- Closes the front right side of a quadcopter's electronics bay, between floor and deck 20 mm apart.
- Datum: aircraft centre, x left, y aft, in mm; heights from the floor's top.
- In plan it follows the plates' edge from near (−21, −93) through a knee at (−36, −43.5) toward (−54.5, −24.5).
- Floor and deck have 3 mm locating holes at (−20.7, −81.7) and (−49.1, −24.9): 1.5 mm deep in the floor, 3 mm through the deck.
- A video transmitter inside, centred at y −65, gives off up to 10 W and needs outside air.
- A USB board, 18 × 21 × 1.6 mm, lies flat with its underside 14 mm up and its socket facing out, centred 10.5 mm aft of the knee along the wall. It has two 2.4 mm holes 12 mm apart, 11 mm from the socket edge, and takes the push of a plug.
- The wall carries no frame loads.
- Quantity: 400 a year.

With no frame load to carry, the wall can be thin: 1.8 mm of PA12, 20 mm high. Sintering in powder suits 400 a year without a tool, and the board's posts can stand free inside the bay without supports.

A 2.7 mm peg near each end runs through a 5 mm boss. It enters the floor by 1.2 mm and the deck by 2.4 mm, so the plates trap the wall and it needs no screws.

The air inlet beside the transmitter is 20 mm long and 12.5 mm high. It leaves a strip only 7.5 mm high above it, so that strip is thickened to 3.8 mm.

The USB slot is 18.6 mm wide and open at the top, so the board drops in from above. Two 5 mm posts take 2.2 mm tapping screws in 1.75 mm pilot holes. A web 2 mm thick ties each post back to the wall, which passes on the push of the plug.

The model, in FreeCAD:

```python
"""Front right wall. With the slot and the two posts of the USB board.

The origin is the knee, (-36, -43.5) from the aircraft's centre, at the floor's top; x left, y aft, z up.
The wall is first drawn as if at the rear left, then turned by 180 degrees about z.
"""

import FreeCAD as App
import Part
from FreeCAD import Vector
from math import atan2, degrees, radians, tan

TRUSS_H = 20
TAPPING_PILOT = 1.75
KNEE, HIP, FLANK_END = (36, 43.5), (54.5, 24.5), (21, 93)
WALL_T = 1.8
FACET_LENGTH = 25.8
FRONT_FLANK = 52
FACET_POST, FACET_SINK = 22.5, 1.6  # the facet sinks from the knee to the post at its end
INLET, INLET_H = (12, 32), 12.5
LINTEL_T = 3.8  # a rib behind the wall, over the inlet
PEG_D = 2.7
PEG_BOSS = 5
PEG_IN = 3.6
PEG_FLANK = 41
PEG_FACET = 22.5
PEG_DOWN = 1.2
PEG_UP = 2.4
USB_AT, USB_BOARD, USB_Z, USB_EDGE = 10.5, (18, 21), 14, 0.6
USB_SCREWS = [(-6, 11), (6, 11)]


def block(xs, ys, zs, plane):
    box = Part.makeBox(xs[1] - xs[0], ys[1] - ys[0], zs[1] - zs[0], Vector(xs[0], ys[0], zs[0]))
    return box.transformed(plane.toMatrix())


def rods(d, start, end, at, plane=App.Placement()):
    return [Part.makeCylinder(d / 2, end - start, Vector(x, y, start)).transformed(plane.toMatrix()) for x, y in at]


def span(width):
    return -width / 2, width / 2


FLANK_ANGLE = degrees(atan2(FLANK_END[1] - KNEE[1], FLANK_END[0] - KNEE[0]))
FACET_ANGLE = degrees(atan2(KNEE[1] - HIP[1], KNEE[0] - HIP[0]))
FLANK = App.Placement(Vector(), App.Rotation(Vector(0, 0, 1), FLANK_ANGLE))  # from the knee: x along the wall, y inward
FACET = App.Placement(Vector(), App.Rotation(Vector(0, 0, 1), FACET_ANGLE))
PEGS = [tuple(FLANK.multVec(Vector(PEG_FLANK, PEG_IN, 0)))[:2], tuple(FACET.multVec(Vector(-PEG_FACET, PEG_IN, 0)))[:2]]


def side_wall(length):
    """A wall from the knee along the flank and along the waist facet, pegged into both plates."""
    mitre = WALL_T * tan(radians(FACET_ANGLE - FLANK_ANGLE) / 2)
    corners = [(FLANK, length, 0), (FLANK, 0, 0), (FACET, FACET_SINK - FACET_POST, FACET_SINK), (FACET, -FACET_POST, 0), (FACET, -FACET_LENGTH, 0),
               (FACET, -FACET_LENGTH, WALL_T), (FACET, -FACET_POST, FACET_SINK + WALL_T), (FLANK, -mitre, WALL_T), (FLANK, length, WALL_T)]
    points = [plane.multVec(Vector(x, y, 0)) for plane, x, y in corners]
    wall = Part.Face(Part.makePolygon(points + points[:1])).extrude(Vector(0, 0, TRUSS_H))
    wall = wall.fuse(rods(PEG_BOSS, 0, TRUSS_H, PEGS)).removeSplitter()
    wall = wall.fuse(rods(PEG_D, -PEG_DOWN, TRUSS_H + PEG_UP, PEGS)).removeSplitter()
    peg_ends = [edge for edge in wall.Edges
                if any(abs(edge.CenterOfMass.z - z) < 0.01 for z in (-PEG_DOWN, TRUSS_H + PEG_UP))]
    return wall.makeChamfer(0.4, peg_ends)


def front_wall():
    wall = side_wall(FRONT_FLANK)
    wall = wall.cut(block(INLET, (-1, WALL_T + 1), (0, INLET_H), FLANK))
    wall = wall.fuse(block((0, PEG_FLANK), (1, LINTEL_T), (INLET_H, TRUSS_H), FLANK))
    return wall.removeSplitter()


usb = FACET * App.Placement(Vector(-USB_AT, USB_EDGE, 0), App.Rotation())
wall = front_wall()
wall = wall.cut(block(span(USB_BOARD[0] + 0.6), (-2, 2 + FACET_SINK), (USB_Z, TRUSS_H), usb))
posts = [block((x - 1, x + 1), (FACET_SINK - USB_EDGE, y), (USB_Z - 6.5, USB_Z), usb) for x, y in USB_SCREWS]
posts += rods(PEG_BOSS, USB_Z - 6.5, USB_Z, USB_SCREWS, usb)
wall = wall.fuse(posts).removeSplitter()
wall = wall.cut(rods(TAPPING_PILOT, USB_Z - 6.5, USB_Z, USB_SCREWS, usb))

result = wall.rotated(Vector(0, 0, 0), Vector(0, 0, 1), 180)
Part.show(result)
```
